We need a glowing ring round the start button of a desktop laser cutter. It marks the button, guides it and keeps it from coming out.

Heights are from the console deck's top face, all on one axis:
- The deck has a 43 mm hole. LEDs on a board 8 mm down shine up through it.
- The button is 35 mm in diameter and moves 0.3 mm. Its flange, 38.6 mm across, lies under your part with its top at -0.5 mm.
- The pane round the ring has a 46.4 mm hole and reaches from 2 to 6 mm. The ring should end flush with it.

Light has to come up between the flange and the edge of the deck's hole. Fingers press and pull at the button all day, indoors. Quantity: 15,000 a year.

Light, guidance and retention all come from one moulded ring of translucent PC, 46 mm across and 6 mm high, glued to the deck.

A solid section would be over 5 mm thick, slow to cool and likely to sink. A groove from below, 2.4 mm wide at its mouth and 4.2 mm deep, leaves walls of about 1.4 mm and a roof of 1.8 mm. It sits over the gap between button flange and deck hole, so the light gets within 1.8 mm of the visible face.

The outer wall stands on the deck just outside the 43 mm hole and takes the glue. The inner wall overhangs the button's flange and holds it in.

The bore is 35.5 mm at the bottom, 0.25 mm clear of the button all round, and opens to 35.7 mm at the top. The outside narrows by the same 0.2 mm. These tapers let the ring leave a mould that parts at its underside.

The model, in build123d:

```python
"""Light ring."""

import math
from build123d import *

TOP = 268
BUTTON_D = 35
RING_D = 46
DECK_Z = 262
CUT = Mode.SUBTRACT
MACHINE = Location()


def outline(points):
    """A flat face through (u, v) or (u, v, corner radius)."""
    corners = []
    for before, p, after in zip(points[-1:] + points[:-1], points, points[1:] + points[:1]):
        here = Vector(p[0], p[1])
        if len(p) < 3 or not p[2]:
            corners.append([here])
            continue
        a, b = ((Vector(q[0], q[1]) - here).normalized() for q in (before, after))
        half = math.radians(a.get_angle(b)) / 2
        corners.append([here + a * (p[2] / math.tan(half)), here + (a + b).normalized() * (p[2] / math.sin(half) - p[2]), here + b * (p[2] / math.tan(half))])
    edges = []
    for this, following in zip(corners, corners[1:] + corners[:1]):
        if len(this) == 3:
            edges.append(Edge.make_three_point_arc(*this))
        if (following[0] - this[-1]).length > 1e-6:
            edges.append(Edge.make_line(this[-1], following[0]))
    return Face(Wire(edges))


def revolved(points):
    return Solid.revolve(Plane.XZ * outline(points), 360, Axis.Z)


def turned(points, place=MACHINE, mode=Mode.ADD):
    """A profile of (r, z), revolved about the z axis of place."""
    add(place * revolved(points), mode=mode)


with BuildPart() as ring:
    turned([(BUTTON_D / 2 + 0.25, 0), (RING_D / 2, 0), (RING_D / 2 - 0.1, TOP - DECK_Z), (BUTTON_D / 2 + 0.35, TOP - DECK_Z)])
    turned([(BUTTON_D / 2 + 1.7, 0), (RING_D / 2 - 1.4, 0), (RING_D / 2 - 1.5, 4.2, 1), (BUTTON_D / 2 + 1.8, 4.2, 1)], mode=CUT)  # light groove

result = ring.part
```
